Seals the steel connector plate at the back of a robot's base against coolant splashes and swarf.

- The cast wall has a window of 100 × 154 mm with R6 corners.
- Round the window runs a rebate 5.5 mm wide and 1 mm deep, with outer corners of R11.5.
- The plate lies flat on the casting outside the rebate, held by six M4 screws at ±59 mm across and at 0 and ±80 mm in height from the window's middle.
- The plate must touch bare metal there, because the base is earthed through that contact.
- It comes off for repairs, and the seal should stay on the base.
- Eight tapped holes in the plate open wholly or partly over the seal: the connector's four M4 at ±51.5 mm across, 13 and 45 mm below the window's middle, and the battery lid's four M3 at ±50 mm across, 10 and 76 mm above it. Their screws end inside the plate or flush with its back.
- Indoor temperatures; one per robot, 1,000 a year.

The plate has to seat on metal, so the rebate alone decides how far the seal is squeezed. I take closed-cell nitrile (NBR) foam 1.5 mm thick, because coolant carries oil and EPDM swells in it. In the 1 mm rebate it is compressed by a third, and tightening the screws further changes nothing.

The frame is 5 mm wide, which leaves 0.5 mm to the rebate's outer wall. The foam can spread there without creeping under the plate and lifting it. Its outside is 110 × 164 mm, inside all six screws, so it needs no holes and the seal line is unbroken. The connector's and the lid's screws don't reach into the foam, and at least 1.5 mm of its width still seals outside their holes. Their threads lead in past that strip, so thread locker has to seal them, fresh each time a screw has been out. Longer screws must not be fitted in any of these eight holes: 1 mm beyond the plate they strike the casting and lift the plate off its earth contact.

A steel-rule die cuts it in one stroke from self-adhesive sheet. The adhesive side goes on the casting, so the gasket stays put when the plate is removed.

CAD program (build123d, mm):

```python
"""Connector gasket."""

import math
from collections import namedtuple
from build123d import *

UP, DOWN, FAR, NEAR, REAR, FRONT = (Vector(v) for v in ((0, 0, 1), (0, 0, -1), (0, 1, 0), (0, -1, 0), (1, 0, 0), (-1, 0, 0)))
LEAD = 0.5  # lead-in chamfers
FOAM = 1.5
GASKET_INSET = 0.5
PITCH = {3: 0.5, 4: 0.7, 5: 0.8, 6: 1, 8: 1.25, 10: 1, 16: 1.5}  # M10 and M16 are fine threads
POINT = math.tan(math.radians(20))  # height of a 140 degree drill point over its radius
WINDOW_W, WINDOW_H, WINDOW_R, WINDOW_REBATE = 100, 154, 6, 5.5  # behind the connector plate


def facing(way, at=(0, 0, 0)):
    """The plane through a point that looks along one of the six ways."""
    return Plane(at, x_dir=(0, 1, 0) if abs(way.X) > 0.5 else (1, 0, 0), z_dir=way)


def outline(points, radius=0):
    """A polygon's face. A third number of a point is that corner's own radius."""
    with BuildSketch() as sketch:
        area = sum(a[0] * b[1] - b[0] * a[1] for a, b in zip(points, [*points[1:], points[0]]))
        Polygon(*[p[:2] for p in (points if area > 0 else points[::-1])], align=None)
        for p in points:
            if r := (p[2] if len(p) > 2 else radius):
                fillet(sketch.vertices().sort_by_distance((*p[:2], 0))[0], r)
    return sketch.face()


def oblong(u0, u1, v0, v1, radius=0):
    return outline([(u0, v0), (u1, v0), (u1, v1), (u0, v1)], radius)


def centred(w, h, r, u=0, v=0):
    return oblong(u - w / 2, u + w / 2, v - h / 2, v + h / 2, r)


def upright(face, z0, z1, mode=Mode.ADD, taper=0):
    """Extrudes a plan view from z0 up to z1."""
    return extrude(Plane.XY.offset(z0) * face, z1 - z0, dir=UP, taper=taper, mode=mode)


def turned(profile, mode=Mode.ADD, on=Plane.XY):
    """Revolves a half section of (radius, height) points about a plane's normal."""
    return revolve(on.location * (Plane.XZ * outline(profile)), Axis(on.origin, on.z_dir), mode=mode)


Bore = namedtuple("Bore", "name way at d height cored fit", defaults=[0, False])  # cored: the hole that is there before; a fit has a lead-in
Holes = namedtuple("Holes", "name way points d depth kind", defaults=["drill"])  # kind: drill, tap, ream, flat, or bore after a drill; points lie in the mouth


def drilled(holes):
    """Diameter and depth of the drill that goes first."""
    if holes.kind == "tap":
        return round(holes.d - PITCH[holes.d], 1), holes.depth + 2 * PITCH[holes.d]
    return (round(holes.d - 0.2, 1), holes.depth + 1) if holes.kind == "ream" else (holes.d, holes.depth)


def cutters(feature):
    with BuildPart() as tool:
        if isinstance(feature, Holes):
            d, depth = drilled(feature)
            step = [(feature.d / 2, -feature.depth), (d / 2, -feature.depth)] if d < feature.d else []
            turned([(0, 0), (feature.d / 2, 0), *step, (d / 2, -depth), (0, -depth - POINT * d / 2 * (feature.kind not in ("flat", "bore")))])
        elif isinstance(feature, Bore):
            r, h = feature.d / 2, feature.height
            turned([(0, 0), (r, 0), *([(r, h - LEAD), (r + LEAD, h)] if feature.fit else [(r, h)]), (0, h)])
        else:
            upright(oblong(-feature.w / 2, feature.w / 2, -feature.h / 2, feature.h / 2, getattr(feature, "r", 0)), 0, feature.height)
    return [facing(feature.way, p).location * tool.solid() for p in (feature.points if isinstance(feature, Holes) else [feature.at])]


def machine(features):
    for feature in features:
        add(cutters(feature), mode=Mode.SUBTRACT)


def pierced(face, holes=(), d=0, windows=()):
    with BuildSketch() as blank:
        add(face)
        for window in windows:
            add(window, mode=Mode.SUBTRACT)
        if holes:
            with Locations(*[tuple(p)[:2] for p in holes]):
                Circle(d / 2, mode=Mode.SUBTRACT)
    return blank.face()


def frame(w, h, r, width):
    return pierced(centred(w + 2 * width, h + 2 * width, r + width), windows=[centred(w, h, r)])


def connector_gasket_blank():
    return frame(WINDOW_W, WINDOW_H, WINDOW_R, WINDOW_REBATE - GASKET_INSET)


blank = connector_gasket_blank()
thickness = FOAM
features = ()

with BuildPart() as piece:
    upright(blank, 0, thickness)
    machine(features)

result = piece.part
```
